Needed: the top half of a quadcopter's folding arm, 100,000 a year. It closes over wires already laid and keeps the motor down. Datum: motor axis at x = y = 0, floor at z = 0.

- Arm below: 7.6 mm wide, top edge at z = 25.2, running from the motor to an elbow at (-33.8, 0) and a hinge at (-44.4, -11.4). Its pod wall is open for 50° either side of -x, up to z = 28.3. Beside the hinge two cheeks stand up from it to z = 27.8, 5.3 to 6.4 mm from the hinge axis and from 78° to 111° either side of the neck. At x = -30.7 a rib across it has a slot for the wires, open at the top.
- Hinge post: 5.9 mm across at z = 30.95, widening downward by 0.5° a side. A fixed ring of 4.1 mm outer radius lies at that height; a fixed wall starts 6.5 mm from the axis at z = 27.95.
- Motor: 8.5 mm can, top at z = 29.3, with a 3 mm nose 0.5 mm high. It lifts with 0.44 N and needs cooling air from above. The propeller hub starts at z = 30.9.
- Lamp board: top at z = 23.4, to be kept down.
- Four wires, up to 0.8 mm thick, rise beside the hinge.
- Screw: 1.4 × 6 mm, from below at x = -8.5, head seat at z = 20.4.

The wires are in place first, so they cannot be threaded through a closed hole. On either side of the hinge eye I cut a slot that is open to the side, and the cover drops on over the wires. The arm's two cheeks then fill the open sides, with 1° to spare at each end, and a rib under the roof shuts the arm's wire slot at x = -30.7.

At the motor a collar with an 8.68 mm bore centres the can and traps it from above. Its top is at z = 30.5, which leaves 0.4 mm to the propeller hub. Four slots in it let air down round the can.

The roof is 1.1 mm thick, with its top at z = 27.8, just under the fixed wall. Only the eye rises to z = 30.8, so the fixed ring meets it clear of the wires. The bore follows the post's taper with 0.2 mm of play.

One pillar takes the screw over 4.8 mm, from z = 21.6 to the screw's tip at 26.4. Two pins end 0.2 mm above the lamp board and keep it from lifting out.

All of this draws up or down, which suits injection moulding in ABS.

CAD program (FreeCAD, mm):

```python
"""Front left cover."""

import math

import FreeCAD as App
import Part
from FreeCAD import Vector

ROTOR_X, ROTOR_Y = 75, 57
HINGE_X, FRONT_HINGE_Y = 36.4, -32.3
FRONT_SWEEP = 47  # of the front arm beyond its elbow
WALL, RIB = 1.1, 1.0
SMALL_SCREW = (1.4, 6, 2.7, 1.15)
SMALL_PILOT = 1.1
POST_D, POST_PLAY, EYE_OUT, EYE_TOP, HINGE_PLAY = 5.9, 0.2, 4.1, 30.8, 0.15  # the knuckle's eye rises over the wires, and has the post's taper
WIRE_SLOT, WIRE_GATE = (50, 112), 77  # angles from the neck: where the wires rise through the cover, and where this slot is open to the side
ARM_SPLIT, ARM_TOP, ARM_HALF = 25.2, 27.8, 3.8
COVER_LEVELS = [(ARM_SPLIT, 0), (ARM_TOP, -1.3)]  # height, and how far the side stands out
KNUCKLE_R, NECK = 6.4, 11.5
HAUNCH = [(-13, ARM_HALF), (-10.8, 3.8), (-8.6, 3.9), (-6.8, 4.2), (-5.4, 4.6), (-4.2, 4.9)]  # x, half width
SLEEVE_R = 6.75
POD_TOP = 28.3
COLLAR_R = 5.6
COLLAR_TOP = 30.5
AIR_GAP, CAP_VENT_R, CAP_VENT_ANGLE = 0.4, 3.2, 60  # air passes from four slots in the cap down the can
ARM_SCREW_X, ARM_SCREW_SEAT = -8.5, 20.4
CHANNEL_FLOOR, CHANNEL_ROOF, COVER_SECTOR = 21.6, 26.7, 50
GRIP_X = -30.7
LAMP_BOARD = (18.4, 4.4, 0.8)
LAMP_PINS = (-14, -20.5)
LIGHT_FLANGE = 1.0
MOTOR_D = 8.5
MOTOR_TOP = 29.3
MOTOR_NOSE = 3
NECK_TAPER = math.degrees(math.asin((KNUCKLE_R - ARM_HALF) / NECK))
POST_TOP = EYE_TOP + HINGE_PLAY
LAMP_TOP = CHANNEL_FLOOR + LIGHT_FLANGE + LAMP_BOARD[2]
ORIGIN, Z_AXIS = Vector(0, 0, 0), Vector(0, 0, 1)


def polar(radius, angle):
    return Vector(radius * math.cos(math.radians(angle)), radius * math.sin(math.radians(angle)), 0)


def tan(degrees):
    return math.tan(math.radians(degrees))


def rounded_edges(corners, z):
    """A closed outline through corners (point, radius) at height z."""
    ends, edges = [], []
    for k, (at, radius) in enumerate(corners):
        if radius:
            a = (corners[k - 1][0] - at).normalize()
            b = (corners[(k + 1) % len(corners)][0] - at).normalize()
            half = a.getAngle(b) / 2
            leg = radius / math.tan(half)
            middle = (a + b).normalize() * (radius / math.sin(half) - radius)
            points = [at + a * leg, at + middle, at + b * leg]
        else:
            points = [at]
        ends.append([Vector(p.x, p.y, z) for p in points])
    for here, there in zip(ends, ends[1:] + ends[:1]):
        if len(here) > 1:
            edges.append(Part.Arc(*here).toShape())
        edges.append(Part.LineSegment(here[-1], there[0]).toShape())
    return edges


def block(x0, x1, y0, y1, true_z, other_z, draft=0.0, radius=0.0):
    """An upright block whose outline holds at true_z; it narrows by the draft toward other_z."""
    wires = []
    for z, inset in ((true_z, 0.0), (other_z, tan(draft) * abs(other_z - true_z))):
        r = max(radius - inset, 0.3) if radius else 0
        corners = [
            (Vector(x0 + inset, y0 + inset, 0), r),
            (Vector(x1 - inset, y0 + inset, 0), r),
            (Vector(x1 - inset, y1 - inset, 0), r),
            (Vector(x0 + inset, y1 - inset, 0), r),
        ]
        wires.append(Part.Wire(rounded_edges(corners, z)))
    return Part.makeLoft(wires, True, True)


def peg(at, diameter, true_z, other_z, draft=0.0):
    """An upright pin whose diameter holds at true_z; it narrows by the draft toward other_z."""
    length, base = other_z - true_z, Vector(at[0], at[1], true_z)
    if draft:
        return Part.makeCone(diameter / 2, diameter / 2 - tan(draft) * length, length, base)
    return Part.makeCylinder(diameter / 2, length, base)


def turned(points, start=0.0, sweep=360.0):
    """A solid of revolution about z from anticlockwise corners (r, z and maybe a radius)."""
    corners = [(Vector(p[0], p[1], 0), sum(p[2:])) for p in points]
    face = Part.Face(Part.Wire(rounded_edges(corners, 0)))
    face.rotate(ORIGIN, Vector(1, 0, 0), 90)
    face.rotate(ORIGIN, Z_AXIS, start)
    return face.revolve(ORIGIN, Z_AXIS, sweep)


def arm_line():
    """The hinge and the elbow in a left arm's frame, and the way from the hinge outward."""
    elbow = Vector(-(ROTOR_Y + FRONT_HINGE_Y) / math.sin(math.radians(FRONT_SWEEP)), 0, 0)
    turn = App.Rotation(Z_AXIS, FRONT_SWEEP)
    return turn.multVec(Vector(HINGE_X - ROTOR_X, FRONT_HINGE_Y + ROTOR_Y, 0)), elbow, FRONT_SWEEP


def beam_outline(out, z, end=HAUNCH[0][0]):
    """The arm's plan from the knuckle to the haunch."""
    hinge, elbow, way = arm_line()
    sides, taper = [], math.radians(NECK_TAPER)
    for side in (-1, 1):
        touch = hinge + polar(KNUCKLE_R + out, way + side * (90 - NECK_TAPER))
        neck = touch + polar(((KNUCKLE_R + out) * math.cos(taper) - ARM_HALF - out) / math.sin(taper), way - side * NECK_TAPER)
        bend = elbow + polar((ARM_HALF + out) / math.cos(math.radians(way / 2)), way / 2 + side * 90)
        sides.append([(touch, 0), (neck, 0), (bend, 3.5 + side * (1.5 + out)), (Vector(end, side * (ARM_HALF + out), 0), 0)])
    edges = rounded_edges(sides[0] + sides[1][::-1], z)
    lift = Vector(0, 0, z)
    knuckle = Part.Arc(sides[1][0][0] + lift, hinge + polar(KNUCKLE_R + out, way + 180) + lift, sides[0][0][0] + lift)
    return Part.Wire(edges[:-1] + [knuckle.toShape()])


def beam():
    """The cover's skin above the arm's split."""
    lean = (COVER_LEVELS[0][1] - COVER_LEVELS[1][1]) / (ARM_TOP - ARM_SPLIT)
    # the haunch is lofted 1 mm too far up and down, then trimmed flat
    levels = [(ARM_SPLIT - 1, COVER_LEVELS[0][1] + lean), (ARM_TOP + 1, COVER_LEVELS[1][1] - lean)]
    sections = []
    for x, half in HAUNCH:
        side = [(half + out, z) for z, out in levels]
        points = [Vector(x, y, z) for y, z in side] + [Vector(x, -y, z) for y, z in side[::-1]]
        sections.append(Part.makePolygon(points + points[:1]))
    haunch = Part.makeLoft(sections, True, False, False, 8)
    haunch = haunch.common(Part.makeBox(20, 20, ARM_TOP - ARM_SPLIT, Vector(-20, -10, ARM_SPLIT)))
    arm = Part.makeLoft([beam_outline(out, z) for z, out in COVER_LEVELS], True, True)
    return arm.fuse(haunch)


def pod_shoulder(start, sweep):
    return turned([(0, ARM_SPLIT), (SLEEVE_R, ARM_SPLIT), (COLLAR_R + 0.1, POD_TOP), (0, POD_TOP)], start, sweep)


def wire_grip(edge_z, root_z):
    return block(GRIP_X - RIB / 2, GRIP_X + RIB / 2, -5, 5, edge_z, root_z, -0.5)


def at_hinge(shape):
    """From a frame on the hinge, with x along the neck."""
    hinge, _, way = arm_line()
    return shape.rotated(ORIGIN, Z_AXIS, way).translated(hinge)


def both_sides(corners, start, end):
    """A sector of a ring, on either side of the neck."""
    return [turned(corners, first, end - start) for first in (start, -end)]


def post_radius(z):
    return POST_D / 2 + tan(0.5) * (POST_TOP - z)


def knuckle_bore(low, high, lead_in):
    r = [post_radius(z) + POST_PLAY / 2 for z in (low + lead_in, high)]
    return turned([(0, low), (r[0] + lead_in, low), (r[0], low + lead_in), (r[1], high), (0, high)])


def wire_exits():
    """A slot beside the eye, open to the side: the cover goes on over wires that lie in place. There is one on either side of the neck; this arm's wires use the left one, looking out from the hinge."""
    low, high, inner = ARM_SPLIT - 0.1, ARM_TOP + 0.1, EYE_OUT + 0.06
    slot = [(inner, low), (KNUCKLE_R - WALL + 0.06, low), (KNUCKLE_R - WALL + 0.06, high), (inner, high)]
    gate = [(inner + 0.5, low), (9, low), (9, high), (inner + 0.5, high)]
    return both_sides(slot, *WIRE_SLOT) + both_sides(gate, WIRE_GATE, WIRE_SLOT[1])


def make_cover():
    bore, air = MOTOR_D / 2 + 0.09, MOTOR_D / 2 + AIR_GAP + 0.03

    channel = Part.makeLoft([beam_outline(-WALL, ARM_SPLIT - 0.1, -3), beam_outline(-WALL - 0.8, CHANNEL_ROOF, -3)], True, True)
    channel = channel.fuse(at_hinge(peg((0, 0), 2 * (KNUCKLE_R - WALL) - 0.04, ARM_SPLIT - 0.1, CHANNEL_ROOF, 1)))
    channel = channel.cut([at_hinge(peg((0, 0), 2 * EYE_OUT + 0.06, ARM_SPLIT - 1, ARM_TOP)), wire_grip(ARM_SPLIT, ARM_TOP)])

    cover = beam().fuse(pod_shoulder(180 - COVER_SECTOR - 5, 2 * COVER_SECTOR + 10))
    cover = cover.cut(turned([(0, ARM_SPLIT - 1), (9, ARM_SPLIT - 1), (9, POD_TOP + 1), (0, POD_TOP + 1)], COVER_SECTOR - 180.7, 361.4 - 2 * COVER_SECTOR))
    cover = cover.fuse(turned([(0, POD_TOP), (COLLAR_R, POD_TOP), (COLLAR_R - 0.04, COLLAR_TOP, 0.3), (0, COLLAR_TOP)]))
    # the knuckle's drum and eye
    cover = cover.fuse([
        at_hinge(peg((0, 0), 2 * KNUCKLE_R - 0.02, ARM_SPLIT, ARM_TOP, 2.5)),
        at_hinge(peg((0, 0), 2 * EYE_OUT + 0.06, ARM_TOP, EYE_TOP, 1)),
    ])
    # the pad over the screw
    cover = cover.fuse(block(ARM_SCREW_X - 1.3, -4.5, -1.7, 1.7, ARM_TOP - 0.3, ARM_TOP + 0.3, 10, 1))
    cover = cover.cut([channel] + [at_hinge(way) for way in wire_exits()])
    cover = cover.cut([
        peg((0, 0), 2 * air + 0.1, ARM_SPLIT - 0.1, POD_TOP, 0.6),
        peg((0, 0), 2 * bore, POD_TOP - 0.1, MOTOR_TOP + 0.2, 0.5).rotated(ORIGIN, Z_AXIS, 45),  # its seam falls in a vent
        peg((0, 0), MOTOR_NOSE + 0.6, MOTOR_TOP, COLLAR_TOP + 1),
    ])
    vent = [(CAP_VENT_R, POD_TOP - 0.1), (air, POD_TOP - 0.1), (air, COLLAR_TOP + 0.1), (CAP_VENT_R, COLLAR_TOP + 0.1)]
    cover = cover.cut([turned(vent, angle - CAP_VENT_ANGLE / 2, CAP_VENT_ANGLE) for angle in (45, 135, 225, 315)])
    cover = cover.fuse(
        [peg((ARM_SCREW_X, 0), 3.1, CHANNEL_FLOOR, CHANNEL_ROOF + 0.3, -0.5)]
        + [peg((x, 0), 1.3, LAMP_TOP + 0.2, CHANNEL_ROOF + 0.3, -1) for x in LAMP_PINS]
    )
    cover = cover.cut([
        peg((ARM_SCREW_X, 0), SMALL_PILOT + 0.04, CHANNEL_FLOOR, ARM_SCREW_SEAT + SMALL_SCREW[1] + 0.6, 0.5),
        at_hinge(knuckle_bore(ARM_SPLIT - 0.1, EYE_TOP + 0.1, 0.3)),
    ])
    return cover.removeSplitter()


result = make_cover()
Part.show(result)
```
